A robot's little finger has one motor for two joints. This part makes the outer segment curl as the inner one does.
- It joins two hardened 2 mm pins, 34.55 mm apart with the finger open. Both pins are fixed in their own members, and the part turns on both.
- At the first pin it runs in a slot 2.2 mm wide, whose floor comes within 2.4 mm of the pin's centre. At the second pin the slot is 2.6 mm wide.
- A coiled spring of 4.7 mm outside diameter sits on the middle joint. With the finger open, its centre is 3.09 mm from the line between the pins, on the back's side.
- Tension: up to 200 N.
- Greased pins, dry indoor air, part of it visible.
- 200 a year.

The spring decides the shape. A 2.4 mm bar centred on the pins would reach to 1.89 mm from the middle joint, inside the spring's 2.35 mm radius. The bar is therefore shifted 0.7 mm towards the pad, flush with the eyes on that side, and passes the coils with 0.24 mm to spare.

The shift costs bending. At 200 N the bar has 42 MPa of plain tension and 200 × 0.7 / 1.92 = 73 MPa of bending, 115 MPa together, which phosphor bronze carries. Bronze also runs directly on the hard pins, at 200 / (2 × 2) = 50 MPa, so the eyes need no bushes.

The link is laser cut from 2 mm sheet, which leaves 0.1 mm a side in the narrower slot. It is nickel plated, and only then are its holes reamed to 2.03 mm, so that bare bronze runs on the pins. The eyes have a radius of 1.9 mm, within the 2.4 mm available.

CAD program (build123d, mm):

```python
"""Coupling link short. A coupling link. Its bar lies along the pad's side of its eyes, to pass the return spring."""

import math
from build123d import *

RUN = 0.03
LINK_PIN = 2
PIN_HOLE = LINK_PIN + RUN
SIZES = {"short": 35, "medium": 40, "long": 44}
JOINT_BACK = 1.2
ANCHOR, LUG = (4.3, 7.2), (-4.5, 5.9)  # the coupling link's pins, from the knuckle and from the middle joint
LINK_T, EYE_R, LINK_W = 2, 1.9, 2.4
BEND_X = 11
THUMB_RISE = 15.5
THUMB_L = 40.7
THUMB_CURL = 9.5
THUMB_ANCHOR = (20.7, -5.4)  # x and z from the swing axis


def polar(radius, angle, centre=(0, 0)):
    return (centre[0] + radius * math.cos(math.radians(angle)), centre[1] + radius * math.sin(math.radians(angle)))


def turned(point, angle):
    return polar(math.hypot(*point), math.degrees(math.atan2(point[1], point[0])) + angle)


THUMB_ANCHOR_AT = turned((-THUMB_ANCHOR[1], THUMB_ANCHOR[0] - BEND_X), -THUMB_RISE)  # in the inner segment's frame
LINK_LENGTHS = {size: math.dist(ANCHOR, (JOINT_BACK + LUG[0], length + LUG[1])) for size, length in SIZES.items()}
LINK_LENGTHS["thumb"] = math.dist(THUMB_ANCHOR_AT, (turned(LUG, THUMB_CURL)[0], THUMB_L + turned(LUG, THUMB_CURL)[1]))
length = LINK_LENGTHS["short"]

with BuildPart() as link:
    with BuildSketch():
        with Locations((length / 2, EYE_R - LINK_W / 2)):
            Rectangle(length, LINK_W)
        with Locations((0, 0), (length, 0)):
            Circle(EYE_R)
    extrude(amount=LINK_T / 2, both=True)
    fillet([e for e in link.edges().filter_by(Axis.Z) if abs(e.center().Y - EYE_R + LINK_W) < 0.01], 2)
    with Locations((0, 0, LINK_T / 2), (length, 0, LINK_T / 2)):
        Hole(PIN_HOLE / 2)

result = link.part
```
